- Job: locks a 1.5 kg contactor onto a 35 mm top-hat rail. It snaps on when pushed and is freed with a screwdriver blade.
- Datum: y = 0 on the rail's centre line, z = 0 on the panel when the contactor is screwed straight to it, x = 0 on the latch's middle. Behind a rail 7.5 mm deep the panel lies at z = −3.9, behind a deeper one further back.
- Rail: lower lip edge at y = −17.5, lip 1 or 1.5 mm thick, its front face on the steel plate's underside at z = 3.6.
- Plate: 1.5 mm thick, with a slot 8.6 wide from y = −37 to −19.5. Two guide strips lie below it, top faces at z = 1.55, x = ±12.5 to ±22.5, y = −22 to −30. Beyond y = −37.5 an opening 24 wide lets the latch through the plate's step down to the panel.
- Base: lies on the plate at z = 5.1, with a pocket 8.6 wide up to z = 6.6 over the slot, y = −33 to −19.2, for lug and spring.
- A plate tab 10 wide hangs at y = −57.7 to −59.3, as a fulcrum for the blade.
- Spring: 4 mm outside, axis at z = 4.35, from a fixed seat at y = −33 to the latch at y = −22; 6 N at rest, 16 N after 3 mm. The fixed seat also ends the travel.
- Nothing may touch the panel.
- 100,000 a year.

The latch has to slide, spring back and survive a screwdriver, in 3.6 mm of height. Glass-filled polyamide does that as one moulding.

The body is 22.6 mm wide and 2.45 mm thick. Wings 38 mm across run above the guide strips. A lug passes up through the plate's slot: its front face stops on the slot's end, and its back face meets the spring's fixed seat after 3 mm. A trough in lug and body holds the spring.

The catch has three faces. A ramp of about 43° lets the lip push the latch back. A 1.1 mm flat at z = 2.0 lies behind the lip, 0.1 mm clear of the thick one. A steep slope then presses the lip onto its seat. Resting on that slope, the nose reaches 1.15 mm past the edge of a thick lip and 1.4 mm past a thin one, so 3 mm of travel frees it.

The 11 × 13 mm loop surrounds the plate's tab and leaves 2.7 mm for the blade between tab and loop end.

The model, in CadQuery:

```python
"""Rail latch."""

import cadquery as cq

DRAFT = 0.6
PLATE_T = 1.5
RAIL_Z = 3.6
RAIL_HALF = 17.6
RAIL_LIP = 1.5
BASE_Z = RAIL_Z + PLATE_T
WEB_MID = RAIL_Z + PLATE_T / 2
GUIDE_MID = 0.8
LATCH_W, LATCH_END, LATCH_PULL, LATCH_Z = 22.6, -65, 3, (1, RAIL_Z - 0.15)
LUG_W, LUG_Y, LATCH_SEATS, WINGS, WINGS_Y = 8, -19.5, (-33, -22), (38, 8), -27.7
PEG_Y, NOSE_Y, NOSE_Z, NOSE_FLAT = LATCH_SEATS[0] - 4, 1.9 - RAIL_HALF, RAIL_Z - RAIL_LIP - 0.25, 1.1
LATCH_SPRING = (0.6, 4, 9, 13, LATCH_SEATS[1] - LATCH_SEATS[0])


def pm(half, about=0):
    return about - half, about + half


def block(x, y, z):
    """A moulded wall, rib or pocket. It narrows by the draft from the first to the second value along the pull."""
    return (
        cq.Workplane("XY", origin=(sum(x) / 2, sum(y) / 2, z[0]))
        .rect(abs(x[1] - x[0]), abs(y[1] - y[0]))
        .extrude(z[1] - z[0], taper=DRAFT)
    )


low, high = LATCH_Z
heel, sole = -RAIL_HALF, GUIDE_MID + PLATE_T / 2 + 0.05

loop = (
    cq.Workplane("XY", origin=(0, (LATCH_END + heel) / 2, low))
    .rect(LATCH_W, heel - LATCH_END)
    .extrude(high - low)
    .edges("|Z and <Y")
    .fillet(3)
)
opening = (
    cq.Workplane("XY", origin=(0, LATCH_END + 9.5, low))
    .rect(11, 13)
    .extrude(high - low)
    .edges("|Z")
    .fillet(0.6)
)

# wings in the plate's guides
wings = (
    cq.Workplane("XY", origin=(0, WINGS_Y, sole))
    .rect(*WINGS)
    .extrude(high - sole)
    .edges("|Z")
    .fillet(0.5)
)

# catch: its ramp rides over the lip of either rail, its flat lies behind it, and its slope presses it on the seat
catch = (
    cq.Workplane("YZ")
    .polyline([
        (heel - 1.6, 0.1),
        (heel, 0.1),
        (NOSE_Y, NOSE_Z),
        (NOSE_Y, NOSE_Z + 0.15),
        (NOSE_Y - NOSE_FLAT, NOSE_Z + 0.15),
        (heel, high),
        (heel - 2.5, NOSE_Z),
    ])
    .close()
    .extrude(LATCH_W / 2, both=True)
)

lug = block(pm(LUG_W / 2), (LATCH_SEATS[0] + LATCH_PULL, LUG_Y), (high, BASE_Z + 1))
trough = block(pm(2.2), (PEG_Y, LATCH_SEATS[1]), (BASE_Z + 1, WEB_MID - LATCH_SPRING[1] / 2 - 0.05))  # spring trough

result = loop.cut(opening).union(wings).union(catch).union(lug).cut(trough)
```
